In the top of a control tower, a teach pendant of 1.7 kg lies in a sloping recess, and this part is the floor of that recess. It also closes the tower above its door against dust. Measure from the tower's front face, its centre line and the floor.

Two upright cheeks stand with their inner faces 197 mm either side of the centre. The back panel's face is 238 mm behind the front. The door's top edge is at 1160 mm. The floor must slope at 41° and carry two pendant holders, whose M5 screws come from below at 120 mm either side of the centre, at 95.5 mm back and 1190.5 high, and at 171 back and 1256 high. The pendant's cable passes in a grommet for a 25 mm hole, 70 mm left of centre, 92 back and 1187 high. People hit the pendant's stop button hard. 100 a year are needed.

Sloping floor and front ledge are one sheet with a single bend, so no seam lies over the electrics. DC01 of 1.5 mm bends easily and can be welded to cheeks and back panel, which support it along its edges. That matters when somebody strikes the stop button.

The sheet is 394 mm wide and fills the space between the cheeks. From the back panel it runs down at 41° for about 227 mm, then turns level at a height of 1164.5 mm and runs 66 mm to the tower's front. Its underside there clears the door by 3 mm.

Four 5.5 mm holes take the holders' screws, and the 25 mm hole takes the cable's grommet. All are cut by the laser before bending, and all lie on the flat slope, clear of the bend. The front edge is cut straight. Nothing has to pass there, and a notch in its middle, 20 mm wide and 6 deep, would leave a hole of 20 by 4.5 mm behind the door's 1.5 mm sheet, through which dust and spills would fall into the tower.

CAD program (CadQuery, mm):

```python
"""Tray. x runs to the right from the tower's centre line, y to the back and z up from the floor; the tower's front face lies at y = -876."""

from math import cos, radians, sin
import cadquery as cq

SHEET, BEND_R = 1.5, 2
TOWER_FRONT = -876
TOWER_BACK = -635
CHEEK_X = 197
LEDGE_Z = 1164.5
SLOPE = 41
FOLD_Y = -683
FOLD_Z = 1368
TRAY_DEPTH = 70
CRADLE_X = 120
CRADLE_SCREWS = (-190, -90)
PENDANT_CABLE = (-70, -195)
CLEAR = {5: 5.5}
DESK = cq.Plane(
    origin=(0, FOLD_Y, FOLD_Z),
    xDir=(1, 0, 0),
    normal=(0, -sin(radians(SLOPE)), cos(radians(SLOPE))),
)  # y runs up the slope, in a plane 70 above the tray's upper face

BACK_FACE = TOWER_BACK - 2 * SHEET  # the inner face of the back panel


def desk(s, lift=0):
    """(y, z) of the point s along the slope and lift above it."""
    point = DESK.toWorldCoords((0, s, lift))
    return point.y, point.z


def along_desk(lift, y=None, z=None):
    """How far along the slope a line at lift reaches y, or z."""
    y0, z0 = desk(0, lift)
    return (y - y0) / cos(radians(SLOPE)) if z is None else (z - z0) / sin(radians(SLOPE))


UNDERSIDE = -TRAY_DEPTH - SHEET
TRAY_KNEE, TRAY_END = along_desk(-TRAY_DEPTH, z=LEDGE_Z), along_desk(UNDERSIDE, y=BACK_FACE)
upper_knee = desk(TRAY_KNEE, -TRAY_DEPTH)
lower_knee = desk(along_desk(UNDERSIDE, z=LEDGE_Z - SHEET), UNDERSIDE)

tray = (
    cq.Workplane("YZ")
    .polyline([
        desk(TRAY_END, -TRAY_DEPTH),
        upper_knee,
        (TOWER_FRONT, LEDGE_Z),
        (TOWER_FRONT, LEDGE_Z - SHEET),
        lower_knee,
        desk(TRAY_END, UNDERSIDE),
    ])
    .close()
    .extrude(CHEEK_X, both=True)
    .edges(cq.selectors.NearestToPointSelector((0, *upper_knee)))
    .fillet(BEND_R)
    .edges(cq.selectors.NearestToPointSelector((0, *lower_knee)))
    .fillet(BEND_R + SHEET)
)

tray = (
    tray.copyWorkplane(cq.Workplane(DESK).workplane(offset=-TRAY_DEPTH))
    .pushPoints([(x, s) for x in (-CRADLE_X, CRADLE_X) for s in CRADLE_SCREWS])
    .hole(CLEAR[5])
    .pushPoints([PENDANT_CABLE])
    .hole(25)
)

result = tray
```
